The battery pack of our dolly has its charging connector on one end, and I'd like you to design that end wall. Crews will pull the 7 kg pack out by this connector, so allow 100 N on it.

Datum: the middle of the pack's underside at the end face, x across, z up. The pack's shell is 108.96 wide inside, with its flat top inside at z 81.5 and bends of 1.6 inside radius. It has 3.4 mm screw holes in both sides, 11.5 in from the end face, at z 12, 42 and 72. The base sheet is 1.52 thick, and its turned-up sides, which also lie against the shell, start 18 in from the end face. The connector lies flat on the face, 48 x 35 x 16, centred at x 3, z 24, with M3 holes at x -14.5 and 4.5. Two 4 mm leads enter at x -41, z 16 and 32, in strain-relief bushes for 9 mm holes. A circuit box begins 14 behind the face and reaches from x -16 to 44. We build 150 packs a year.

The pull on the connector sets the thickness. Taking only a strip as wide as the connector, 100 N x 109 / 4 = 2,725 N mm on 35 x 2.28² / 6 = 30 mm³ gives 90 N/mm², about half the yield of 5052-H32. So the wall is 2.28 thick, laser-cut and anodised.

Both sides are bent inward into flanges 17 deep, which lie against the shell and pass beside the circuit box. Each flange has three 4.2 holes for M3 clinch nuts, so the shell is screwed on from outside. The wall runs from z 1.6, just clear of the base sheet, to z 79.9, where the shell's bends begin.

Two more 4.2 holes take the connector's nuts, and two of 9 mm take the bushes, so a tug on a lead stays out of the circuit box.

CAD program (build123d, mm):

```python
"""Pack plug end."""

import math
from build123d import *

SIDES = (-1, 1)
PACK_W = 112
PACK_H = 83
PACK_T = 1.52
PACK_R = 1.6
PACK_FLANGE = 17
PACK_END_T, PACK_END_R = 2.28, 2.3
PACK_INSIDE = PACK_W - 2 * PACK_T
PACK_SCREW_INSET = 11.5
PACK_SCREW_ZS = (12, 42, 72)
PLUG_X = 3
PLUG_Z = 24
POLE_PITCH = 16
PLUG_SCREW_PITCH = 19
PACK_WIRE_X, PACK_WIRE_HOLE = -41, 9
CLINCH = {3: (6.3, 4.2, 1.5), 4: (7.9, 5.4, 2), 5: (8.7, 6.4, 2)}


def bends_of(corners, radii):
    """For each inner corner of a path: the centre of its round, and the two points where that leaves the legs."""
    points, rounds = [Vector(*p) for p in corners], []
    for a, b, c, r in zip(points, points[1:], points[2:], radii):
        back, on = (a - b).normalized(), (c - b).normalized()
        half = math.radians(back.get_angle(on)) / 2
        rounds.append((b + (back + on).normalized() * (r / math.sin(half)), b + back * (r / math.tan(half)), b + on * (r / math.tan(half))))
    return rounds


def folded(corners, thickness, radii, plane):
    """The section of a folded sheet. The corners lie on its outside and run anticlockwise; radii are inside radii."""
    rounds = bends_of(corners, [r + thickness for r in radii])
    first, last = Vector(*corners[0]), Vector(*corners[-1])
    inward = lambda k, end: (rounds[k][0] - rounds[k][end]).normalized()
    with BuildSketch(plane) as sketch:
        with BuildLine():
            for depth in (0, thickness):
                here = first + inward(0, 1) * depth
                for k, (centre, start, end) in enumerate(rounds):
                    Line(here, start + inward(k, 1) * depth)
                    here = end + inward(k, 2) * depth
                    RadiusArc(start + inward(k, 1) * depth, here, -(radii[k] + thickness - depth))
                Line(here, last + inward(-1, 2) * depth)
            Line(first, first + inward(0, 1) * thickness)
            Line(last, last + inward(-1, 2) * thickness)
        make_face()
    return sketch.sketch


def holes_on(plane, holes):
    """A sketch of round holes, each (u, v, diameter)."""
    with BuildSketch(plane) as sketch:
        for u, v, d in holes:
            with Locations((u, v)):
                Circle(d / 2)
    return sketch.sketch


PACK_CHANNEL = [(-PACK_INSIDE / 2, PACK_FLANGE), (-PACK_INSIDE / 2, 0), (PACK_INSIDE / 2, 0), (PACK_INSIDE / 2, PACK_FLANGE)]
PACK_END_Z0 = PACK_T + 0.1
PACK_END_Z1 = PACK_H - PACK_T - PACK_R
PLUG_SCREWS = [(PLUG_X - 8 + s * PLUG_SCREW_PITCH / 2, PLUG_Z) for s in SIDES]
PACK_WIRES = [(PACK_WIRE_X, PLUG_Z + s * POLE_PITCH / 2) for s in SIDES]
PLUG_END_HOLES = [(x, z, CLINCH[3][1]) for x, z in PLUG_SCREWS] + [(x, z, PACK_WIRE_HOLE) for x, z in PACK_WIRES]


def pack_end_blank():
    with BuildPart() as end:
        extrude(folded(PACK_CHANNEL, PACK_END_T, [PACK_END_R] * 2, Plane.XY.offset(PACK_END_Z0)), amount=PACK_END_Z1 - PACK_END_Z0, dir=(0, 0, 1))
        extrude(holes_on(Plane.YZ, [(PACK_SCREW_INSET, z, CLINCH[3][1]) for z in PACK_SCREW_ZS]), amount=PACK_W, both=True, mode=Mode.SUBTRACT)
    return end.part


with BuildPart() as end:
    add(pack_end_blank())
    extrude(holes_on(Plane.XZ, PLUG_END_HOLES), amount=-PACK_END_T, mode=Mode.SUBTRACT)

result = end.part
```
